When two trunking lengths are plugged together, their steel channels must be joined to earth before any live contact touches, and parted after it. This part does that inside the joint, above or below a plastic box. The box wall and the bare inner face of the channels' sides are 15 mm apart. One channel slides in from each end, and the two stop 1 mm short of the joint's middle. Live contacts can touch from 12 mm before that stop, so earth must touch well earlier. Two posts, 3.4 mm across, stand 7 mm either side of the middle with their centres 2.8 mm off the wall, and there is 14.25 mm of depth for the part. On this side each channel carries a 5 mm stud, which runs in under the end of the part with its middle 5.5 mm off the wall, and stops 32 mm from the joint's middle. Each channel should feel about 10 N. The air may be damp. Two a joint, 10,000 a year.

It has to conduct, spring and resist corrosion at once, so hard phosphor bronze strip, tinned, suits better than steel. The section is 0.8 x 14 mm, formed on a multi-slide.

One symmetrical strip serves both channels. Its 14 mm flat lies on the wall behind the posts, whose 3.4 mm fits inside the 2 mm bends and keeps the strip from sliding along. Arms of 26 mm rise at 34.8 degrees to a crest 31.1 mm from the middle. A channel therefore touches the crest about 30 mm before its stop, long before the live contacts.

Beyond the crest, a 15 mm toe falls away at 17.2 degrees, so the channel's edge rides up without catching. Pressed at 10 N, the toe tilts to 21.8 degrees and its end keeps about 8.5 mm off the wall, 0.5 mm clear of the studs. A toe at 20 degrees when free would then foul them by 0.2 mm.

When free, the crest stands 16.5 mm off the wall, for a 15 mm gap. With bronze at 110,000 MPa, an arm and its half of the flat yield (24.1² x 7 + 24.1³ / (3 cos 34.8°)) / (110,000 x 0.597) = 0.15 mm per newton, so the 1.5 mm of overlap presses with 10 N. Arms at 32 degrees would stand only 15.3 mm off the wall and press with 2 N. At 10 N and a 24.1 mm lever, the bend sees 241 / 1.49 mm³ = 162 MPa. The force itself is to be tested.

The part in OpenSCAD (millimetres):

```openscad
// Earth spring. It meets a channel long before the live contacts touch, and leaves it last.
// The origin is at the middle of the flat, halfway through its thickness and so 0.4 off the box wall; Z points to the channel's side.
// The spring is drawn free. In the joint, a channel presses each crest 1.5 mm towards the wall, for 10 N.

$fn = 96;

LEAF_T = 0.8;
LEAF_W = 14;
LEAF_R = 2;
LEAF_FLAT = 14;
LEAF_ARM = 26;
LEAF_TOE = 15;
LEAF_IN = 34.8;
LEAF_OUT = 17.2;  // when free; any steeper, and the pressed toe nears the studs
LEAF_LEGS = [[LEAF_IN, LEAF_ARM], [-LEAF_IN - LEAF_OUT, LEAF_TOE]];

// The middle line of the legs as [x, y, heading], onwards from one such point.
function walk(at, radius, legs, i = 0) =
    i == len(legs) ? [at] :
    let (
        turn = legs[i][0],
        length = legs[i][1],
        r = sign(turn) * radius,
        steps = ceil(abs(turn) / 360 * $fn),
        arc = [for (k = [0 : steps])
            let (h = at[2] + turn * k / steps)
            [at[0] + r * (sin(h) - sin(at[2])), at[1] + r * (cos(at[2]) - cos(h)), h]],
        end = arc[steps]
    )
    concat(arc, walk(end + length * [cos(end[2]), sin(end[2]), 0], radius, legs, i + 1));

// One side of a middle line, at a distance to its left.
function beside(path, distance) =
    [for (p = path) [p[0] - distance * sin(p[2]), p[1] + distance * cos(p[2])]];

function reversed(list) = [for (i = [len(list) - 1 : -1 : 0]) list[i]];

// The edge of a symmetric strip: half a flat from the origin, then [turn, length] for each leg.
module bent_strip(thickness, radius, first, legs) {
    path = walk([first / 2, 0, 0], radius + thickness / 2, legs);
    half = concat(beside(path, -thickness / 2), reversed(beside(path, thickness / 2)));
    polygon(concat(half, [for (p = reversed(half)) [-p[0], p[1]]]));
}

module spring() {
    rotate([90, 0, 0])
        linear_extrude(height = LEAF_W, center = true)
            bent_strip(LEAF_T, LEAF_R, LEAF_FLAT, LEAF_LEGS);
}

spring();
```
